- Last pinion of a small gearbox: it takes torque from a wheel fixed on it and drives the output wheel.
- Datum: the back face of its own wheel, which is 2.5 mm thick with a 3.8 mm bore, in steel of 30 HRC.
- Output wheel: 40 teeth, module 0.5, 20°, shifted by -0.4, at 12.5 mm centres. It lies 3.3 to 7.3 mm in front of the datum and floats 0.1 mm either way. The ratio is 4:1.
- Turns freely on a fixed, ground 2.0 mm pin of 60 HRC, between a washer and a spacer. With all play at this gear they stand 8.2 mm apart; it can shift 0.3 mm back and 0.1 forward.
- Load: 39 N along the pitch circle for good at up to 231 rpm, 178 N in a rare stall, both directions.
- Greased for life; 200,000 a year.

A ratio of 4:1 against 40 teeth means 10 teeth. A plain 10-tooth pinion would be undercut; a shift of +0.4 all but removes that, and with the wheel's -0.4 the centres stay at 12.5 mm.

In a stall 178 N acts on 4 mm of face. With a form and notch factor of about 4.5 that is 178 / (4 × 0.5) × 4.5 = 400 MPa at the root. Case-hardened 16MnCr5 carries it with a tough core, and its skin resists wear on teeth and bore. The blank is turned and knurled, then hobbed and hardened.

The teeth are 5.3 mm wide, so the output wheel's full face stays in mesh wherever both gears float. The 3.82 mm knurled hub is as long as its wheel is thick and bites into the softer steel. The bore is 2.1 mm, too small to hone after hardening, so 0.1 mm of play allows for distortion.

The model, in CadQuery:

```python
"""Long pinion."""

import math
import cadquery as cq

PRESS = 0.02
EDGE = 0.15
MODULE = 0.5
PRESSURE_ANGLE = 20
SHIFT = 0.4
PINION_TEETH = 10
LONG_PINION_W = 5.3
THIRD_W = 2.5
GEAR_HUB_D = 3.8  # a pinion's knurled hub, pressed into its wheel
GEAR_BORE = 2.1  # too small to hone after hardening


def polar(radius, angle):
    return (radius * math.cos(math.radians(angle)), radius * math.sin(math.radians(angle)))


def pitch_r(teeth):
    return MODULE * teeth / 2


def tip_r(teeth, shift):
    return pitch_r(teeth) + MODULE * (1 + shift)


def gear_outline(workplane, teeth, shift):
    """Involute teeth with fully rounded roots, the first tooth on +x."""
    normal = math.radians(PRESSURE_ANGLE)
    pitch, tip = pitch_r(teeth), tip_r(teeth, shift)
    base, root = pitch * math.cos(normal), tip - 2.25 * MODULE
    at_base = (math.pi / 2 + 2 * shift * math.tan(normal)) / teeth + math.tan(normal) - normal
    rolls = [math.sqrt((tip / base) ** 2 - 1) * math.sqrt(k / 6) for k in range(7)]
    flank = [(base * math.hypot(1, roll), math.degrees(at_base - roll + math.atan(roll))) for roll in rolls]
    step = 360 / teeth
    outline = workplane
    for k in range(teeth):
        middle = k * step
        rising = [polar(r, middle - half) for r, half in flank]
        falling = [polar(r, middle + half) for r, half in flank[::-1]]
        next_rising = polar(flank[0][0], middle + step - flank[0][1])
        outline = (
            outline.spline(rising)
            .threePointArc(polar(tip, middle), falling[0])
            .spline(falling)
            .threePointArc(polar(root, middle + step / 2), next_rising)
        )
    return outline.close()


def bore_section(d, length, edge=EDGE):
    """The half section of a through hole with both mouths chamfered."""
    return (
        cq.Workplane("XZ")
        .polyline([(0, 0), (d / 2 + edge, 0), (d / 2, edge), (d / 2, length - edge), (d / 2 + edge, length), (0, length)])
        .close()
    )


width = LONG_PINION_W
hub = THIRD_W

teeth = gear_outline(cq.Workplane("XY", origin=(0, 0, hub)), PINION_TEETH, SHIFT).extrude(width)
bore = bore_section(GEAR_BORE, hub + width).revolve(360, (0, 0), (0, 1))

result = (
    cq.Workplane("XY")
    .circle((GEAR_HUB_D + PRESS) / 2)
    .extrude(hub)
    .faces("<Z")
    .edges()
    .chamfer(EDGE)
    .union(teeth)
    .cut(bore)
)
```
